Each ejector handle of an electronics card carries a small plate for the card's name or serial number. The plate slides sideways into a dovetail seat across the front of the grip, and is bonded there.

What the seat gives, measured from its floor:

- Floor 13.85 mm high at its tightest and 18.5 mm long, open at both ends.
- Side walls upright for 0.3 mm, then leaning inward at 45° to a gap between the lips of 12.8 mm, widening to 13.1 mm at one end.
- Lip fronts 1.2 mm above the floor.

What the plate must do:

- Offer a flat face of at least 10 x 15 mm, readable from the front.
- Stay behind the lips even if the bond fails.
- Survive handling and wiping with isopropanol, 10 to 50 °C.

Two go on each card, 600 a year.

Wiping and handling call for a hard, solvent-proof face, so the plate is anodised aluminium 6061-T6. It is laser cut from 1.5 mm sheet, and both long edges are then bevelled on the mill.

The plate is 13.6 mm high, which leaves 0.25 mm of play where the seat is tightest. The lips are 12.8 to 13.1 mm apart, so each covers about 0.3 to 0.4 mm of the plate and holds it without the adhesive. The adhesive only stops it from sliding out sideways.

The bevels follow the seat: a 0.3 mm upright land, then 45°. At 1.5 mm thick, the plate stands 0.3 mm proud of the lips, and its outer face is still 11.2 x 18.5 mm. Its length matches the grip, so the ends finish flush.

The model, in FreeCAD:

```python
"""Label plate."""

import FreeCAD as App
import Part
from FreeCAD import Vector

GRIP_W = 18.5
LABEL_H = 13.6
LABEL_T = 1.5
LABEL_LAND = 0.3


def label_section(height=LABEL_H):
    """Corners of the bevelled plate: thickness toward -y, height along z."""
    half = [(0, height / 2), (-LABEL_LAND, height / 2), (-LABEL_T, height / 2 - LABEL_T + LABEL_LAND)]
    return half + [(y, -z) for y, z in reversed(half)]


points = [Vector(0, y, z) for y, z in label_section()]
profile = Part.Face(Part.makePolygon(points + points[:1]))
plate = profile.extrude(Vector(GRIP_W, 0, 0))

result = plate
Part.show(result)
```
